- Front cover of a tabletop humanoid robot's torso. Datum: midway between the hip roll axes; x left, y back, z up (mm).
- Back cover: meets it at y = 2. Its screws arrive from behind at x ±35, z 74.4, through floors that start at y = 14, and at x 0, z −4.4, through one that starts at y = 2.
- Frame plate: front face y = −22, top corners x ±28, z 77.5.
- Neck on x 0, y 2: waist 20.8 across, groove z 79.5 to 82.5 with a 1.5 O-ring. A lug behind, 15.3 from the axis, must stop at ±70°.
- Shoulder hubs, 19 across, turn at y 2, z 61, with a lead beside them. Arm yokes begin at x ±48.
- Hip yokes, 47 deep over their screws, swing about x ±25.5, z 0, from 10° in to 60° out.
- Battery tray: underside z −0.4, front end y −37, needs support there; ribs on the back cover carry the rest from y = 2 on.
- Lamp board: holes x ±8.5, z 27; its light must show in front.
- Falls: 3 J. Dry rooms. 10,000 a year.

The cover must pass falls to the frame and leave four limbs and a neck free. PC-ABS is tough and moulds with a good surface; the wall is 1.8 mm.

Everything inside is drawn along y. The seam halves the armholes and the neck hole, so neither needs a slide. The armholes are 38 mm across, which passes the hub and its lead.

Ribs 1.4 mm thick end 0.1 mm from the frame plate and reach over its top corners, so a blow soon lands on metal. The two upper screw bosses run 12 mm past the seam to meet their seats. Two ribs carry the front end of the battery tray.

At the neck, the 1.8 mm wall leaves 1.2 mm of the 3 mm groove. That squeezes the O-ring by 0.3 mm and gives the head its friction. The lug's stops end in the seam plane. A slot 23 mm wide, in front of the lamp board's lower part, takes a light guide.

CAD program (build123d, mm):

```python
"""Chest shell."""

import math
from functools import cache
from build123d import *

SEAM_Y = 2
SHOULDER_Z = 61
HEAD_Z = 86.5
FACE = 20.5
T = 1.5
PILOT = 1.6
OUTSIDE = FACE + T
BATTERY = (25, 60, 28)
BATTERY_Y, BATTERY_Z = -3.3, 15.9
LINER, END_PAD, FOAM_SQUEEZE = 1.5, 2, 0.4      # foam round the battery and at its ends, which leaves it room to swell
CRADLE_WALL = 1.2
CRADLE_END = 1.8
CRADLE_Z = BATTERY_Z - BATTERY[2] / 2 - LINER + FOAM_SQUEEZE - CRADLE_WALL
EAR_X, EAR_Z = 28, 77.5                 # the torso plates' upper corners, on which the shells sit
BOARD_Z = 41.5
BOARD_SIZE = (72, 58)
WALL = 1.8
DRAFT = 0.6
BOSS_D = 4
TORSO_W, TORSO_TOP, BREAST_Z, CREASE_Z, BELLY_Z, NOTCH_Z = 47, 84, 52, 22, -9, 24.5
TOP_FALL, BELLY_RISE = 0.046, 0.015
COLLAR_Z = 82.5
COLLAR_BLEND = 1.2
ARMHOLE_D = 38
NECK_WAIST, NECK_FLANGE, NECK_STOP = 20.8, (-8.6, -7), (13.8, 15)
SHELL_SCREWS = [(-35, 74.4, 14), (35, 74.4, 14), (0, -4.4, SEAM_Y)]      # (x, z, where the bosses meet)
CHEST_Y = -52
LEDGES = (-9, 9)
FRAME_RIB = 1.4
CHEST_RIBS, BACK_RIBS = [(18, 64), (24.8, 30)], [(x, BOARD_Z + BOARD_SIZE[1] / 2 + 1) for x in (17, 22.5)]      # (x, lower end)
LIGHT_HOLES = [(-8.5, 0), (8.5, 0)]
CHEST_LIGHT_Y = -43
CHEST_LIGHT_Z = 27
ROUND = 99                              # a blend that takes up its whole side


def both(half):
    """A symmetric outline from its half at u >= 0."""
    return [*half, *[(-p[0], *p[1:]) for p in half[::-1] if p[0]]]


def at(axis, level, u, v):
    """The point (u, v) across an axis: (y, z) for X, (x, z) for Y, (x, y) for Z."""
    return Vector({"X": (level, u, v), "Y": (u, level, v), "Z": (u, v, level)}[axis])


def outline(axis, level, points, grow=0.0):
    """A closed wire through corners (u, v) or (u, v, radius), moved outward by grow."""
    flat = [Vector(p[0], p[1]) for p in points]
    hand = math.copysign(1, sum(a.cross(b).Z for a, b in zip(flat, flat[1:] + flat[:1])))
    corners = []
    for k, p in enumerate(flat):
        a, b = (flat[k - 1] - p).normalized(), (flat[(k + 1) % len(flat)] - p).normalized()
        half, middle = math.radians(a.get_angle(b)) / 2, (a + b).normalized()
        convex = math.copysign(1, b.cross(a).Z * hand)
        p = p - middle * (convex * grow / math.sin(half))
        r = max(points[k][2] + convex * grow, 0.1) if len(points[k]) > 2 and points[k][2] else 0
        spots = [p + a * (r / math.tan(half)), p + middle * (r / math.sin(half) - r), p + b * (r / math.tan(half))] if r else [p]
        corners.append([at(axis, level, s.X, s.Y) for s in spots])
    edges = []
    for c, following in zip(corners, corners[1:] + corners[:1]):
        edges += [Edge.make_three_point_arc(*c)] if len(c) > 1 else []
        edges += [Edge.make_line(c[-1], following[0])] if (c[-1] - following[0]).length > 1e-6 else []
    return Wire(edges)


def prism(axis, start, end, points, draft=0.0, grow=0.0):
    """The outline drawn out along an axis; with draft it narrows from start to end."""
    first = outline(axis, start, points, grow)
    if not draft:
        return Solid.extrude(Face(first), at(axis, end - start, 0, 0))
    return Solid.make_loft([first, outline(axis, end, points, grow - abs(end - start) * math.tan(math.radians(draft)))], ruled=True)


def box(u0, u1, v0, v1, r=0):
    return [(u0, v0, r), (u1, v0, r), (u1, v1, r), (u0, v1, r)]


def post(axis, start, end, place, d, draft=0.0):
    """A pin, boss or hole, d across at start; with draft it narrows toward end."""
    plane, length = Plane(at(axis, start, *place[:2]), z_dir=at(axis, end - start, 0, 0)), abs(end - start)
    if not draft:
        return Solid.make_cylinder(d / 2, length, plane)
    return Solid.make_cone(d / 2, d / 2 - length * math.tan(math.radians(draft)), length, plane)


def cut(*shapes):
    add(list(shapes), mode=Mode.SUBTRACT)


def keep(shape):
    add(shape, mode=Mode.INTERSECT)


def blended(chain, which, closed):
    """The poles that round each corner of a chain; a link is (point, blend across, blend along)."""
    def between(a, b, f):
        return (a[0] + (b[0] - a[0]) * f, *(p + (q - p) * f if max(p, q) < ROUND or p == q else (p, q)[f > 0.5] for p, q in zip(a[1:], b[1:])))
    poles, count = [], len(chain)
    for k in range(count if closed else count - 1):
        a, b = chain[k], chain[(k + 1) % count]
        length = (b[0] - a[0]).length
        first, last = not closed and k == 0, not closed and k == count - 2
        if min(a[which], b[which]) >= ROUND and not (first or last):
            poles += [between(a, b, 0.5), b]
            continue
        f, g = 0 if first else min(a[which] / length, 0.46), 1 if last else 1 - min(b[which] / length, 0.46)
        poles += [between(a, b, f), between(a, b, (f + g) / 2), between(a, b, g)] + [b] * (not last)
    return poles


def sculpt(rows, wall=0.0):
    """A smooth solid over rings of corners (x, y, z, blend across, blend along): facets with blended edges.
    The first and the last ring are flat and are closed. With wall: the same shape that much further in."""
    rings = [[(Vector(p[:3]), p[3], p[4]) for p in row] for row in rows]
    lids = []
    for ring in (rings[0], rings[-1]):
        middle = sum((p[0] for p in ring), Vector()) / len(ring)
        lids.append([(middle + (p[0] - middle) * 0.3, p[1] if p[1] >= ROUND else p[1] * 0.3, p[2]) for p in ring])
    rings = [blended(ring, 1, True) for ring in (lids[0], *rings, lids[1])]
    net = [[p[0] for p in row] for row in zip(*(blended(list(column), 2, False) for column in zip(*rings)))]
    n = len(net[0])
    if wall:
        def facet(i, j):
            return (net[i + 1][(j + 1) % n] - net[i][j]).cross(net[i + 1][j] - net[i][(j + 1) % n]).normalized()
        normals = [[facet(i, j) for j in range(n)] for i in range(len(net) - 1)]
        inward = math.copysign(wall, normals[0][0].dot(net[-1][0] - net[0][0]))
        def moved(i, j):
            near = [normals[a][b] for a in (i - 1, i) if 0 <= a < len(normals) for b in (j - 1, j)]
            mean = sum(near, Vector()) / len(near)
            return net[i][j] + mean * (inward / mean.dot(mean))
        net = [[moved(i, j) for j in range(n)] for i in range(len(net))]
    faces = [Face.make_bezier_surface([[net[i + a][(j + b) % n] for b in range(3)] for a in range(3)]) for i in range(0, len(net) - 1, 2) for j in range(0, n, 2)]
    faces += [Face(Wire([Edge.make_bezier(*(row[(j + b) % n] for b in range(3))) for j in range(0, n, 2)])) for row in (net[0], net[-1])]
    return Solid(Shell(faces)).fix()


def strip(axis, start, end, middle, width, height, top, grow):
    """A light strip's outline: its long edge at top, its ends slanted and rounded."""
    half = [(width / 2, top, 0.4), (width / 2 - abs(height) * 0.8, top - height, 1.2)]
    return prism(axis, start, end, [(middle + p[0], *p[1:]) for p in both(half)], grow=grow)


def shoulder_line(x, y, across):
    """A corner of the torso's top, which falls away from the seam."""
    return x, y, TORSO_TOP - TOP_FALL * abs(y - SEAM_Y) * (1 if abs(y - SEAM_Y) > 12 else -1), across, 3.5


def belly_line(x, y, across, along):
    """A corner of the torso's underside, which rises from the seam."""
    return x, y, BELLY_Z + BELLY_RISE * abs(y - SEAM_Y) * (1 if abs(y - SEAM_Y) > 12 else -1), across, along


@cache
def chest_form(wall=0.0):
    w, past = TORSO_W, SEAM_Y + 12
    return sculpt([both(row) for row in (
        [belly_line(0, -35, 20, 4), belly_line(29, -33.5, 6, 5), belly_line(w - 7, -24, 6, 12), belly_line(w - 5.5, past, 3, 12)],
        [(0, CHEST_Y, CREASE_Z + 2, 20, 2.5), (35, CHEST_Y + 2, CREASE_Z + 3, 5, 7), (w - 1.2, -28, CREASE_Z, 8, 12), (w + 0.3, past, CREASE_Z, 3, 12)],
        [(0, -43.5, BREAST_Z, 20, 12), (40, -41, BREAST_Z, 3, 12), (w - 0.6, -24, BREAST_Z, 7, 12), (w + 0.3, past, BREAST_Z, 3, 12)],
        [shoulder_line(0, -30, 20), shoulder_line(43.5, -28, 3), shoulder_line(w - 0.5, -18, 4), shoulder_line(w + 0.3, past, 3)])], wall)


def front_of_seam(side=1):
    return prism("Y", SEAM_Y, SEAM_Y - 90 * side, box(-90, 90, -60, 120))


def flank_notches():
    """The openings in which the hip yokes swing and the leg leads leave."""
    profile = prism("X", -80, 80, [(-44, -40), (-27, -2, 10), (-21, NOTCH_Z - 1.3, 8), (SEAM_Y, NOTCH_Z), (21, NOTCH_Z - 1.1, 7), (24.8, 8, 12), (27.5, -40)])
    return [profile & prism("Z", -45, 30, [(s * 14, -50), (s * 11, SEAM_Y), (s * 14, 54), (s * 85, 54), (s * 85, -50)]) for s in (-1, 1)]


def collar(grow=0.0):
    """The sunk collar in front of the neck, which runs down the breast."""
    mouth = prism("Y", -45, SEAM_Y + 1, both([(16.5, 71, 3), (28.5, 92)]), 2, grow)
    return mouth - prism("X", -40, 40, [(-41.5, 50), (-26, COLLAR_Z - 4, 7), (-15, COLLAR_Z - 0.17, 12), (12, COLLAR_Z + 0.1), (12, 50)], grow=-grow)


def arm_and_neck_holes():
    return [post("X", s * 40, s * 80, (SEAM_Y, SHOULDER_Z), ARMHOLE_D) for s in (-1, 1)] + [post("Z", 79, 120, (0, SEAM_Y), NECK_WAIST + 0.4)]


def frame_ribs(s):
    """The ribs in which a shell seats a torso plate: on its face, over its ears, and beside them with a web to the flank."""
    face, past, web, half = s * (OUTSIDE + 0.1), s * (FACE - 1.5), SHELL_SCREWS[0][1], FRAME_RIB / 2
    ribs = []
    for k in (-1, 1):
        for x, foot in BACK_RIBS if s > 0 else CHEST_RIBS:
            ribs += [prism("Y", tip, s * 60, box(k * x - half, k * x + half, low, 90), -DRAFT) for tip, low in ((face, foot), (past, EAR_Z + 0.1))]
        beside = box(k * (EAR_X + 0.1), k * (EAR_X + 0.1 + FRAME_RIB), web - 3, web + half + 0.05)
        ribs += [prism("Y", past, s * 60, beside, -DRAFT), prism("Y", past, past - s * 0.6, beside, 20), prism("Y", past, s * 60, box(k * (EAR_X + 1), k * 60, web - half + 0.05, web + half), -DRAFT)]
    return ribs


def battery_ledges(tip, s):
    """Two ribs under the battery's tray."""
    top = CRADLE_Z - 0.05 - (BATTERY[1] / 2 - abs(tip - BATTERY_Y) + END_PAD + CRADLE_END) * math.tan(math.radians(DRAFT))
    return [prism("Y", tip, s * 60, box(x - 0.6, x + 0.6, BELLY_Z, top), -DRAFT) for x in LEDGES]


def belly_web(s, half):
    """Joins the lowest screw boss to the wall."""
    return prism("Y", SEAM_Y, s * 60, box(-half, half, BELLY_Z, SHELL_SCREWS[2][1]), -DRAFT)


def chest_window(back=-40, grow=0.0):
    return strip("Y", -60, back, 0, 23, 3, CREASE_Z + 1.2, grow)


lamp_posts = [(x, CHEST_LIGHT_Z) for x, _ in LIGHT_HOLES]
bosses = [post("Y", y, -60, (x, z), 3.7, -DRAFT) for x, z, y in SHELL_SCREWS]
with BuildPart() as room:
    add(chest_form(WALL))
    cut(collar(WALL), *battery_ledges(BATTERY_Y - BATTERY[1] / 2, -1))
    cut(*frame_ribs(-1))
    cut(*bosses, belly_web(-1, 1.7))
    cut(*[post("Y", CHEST_LIGHT_Y, -60, p, BOSS_D, -1) for p in lamp_posts])
    cut(*[prism("Y", SEAM_Y + 1, -60, box(s * NECK_STOP[0], s * NECK_STOP[1], HEAD_Z + NECK_FLANGE[0], COLLAR_Z), -DRAFT) for s in (-1, 1)])   # stops for the neck
with BuildPart() as chest:
    add(chest_form())
    cut(room.part)
    keep(front_of_seam() + bosses[:2])
    cut(collar())
    fillet(chest.edges(Select.NEW).filter_by_position(Axis.Y, CHEST_Y, SEAM_Y - 0.1), COLLAR_BLEND)
    cut(*flank_notches(), *arm_and_neck_holes(), chest_window())
    cut(*[post("Y", y + 1, y - 16, (x, z), PILOT + 0.1, 0.5) for x, z, y in SHELL_SCREWS])
    cut(*[post("Y", CHEST_LIGHT_Y + 1, CHEST_LIGHT_Y - 5, p, PILOT) for p in lamp_posts])

result = chest.part
```
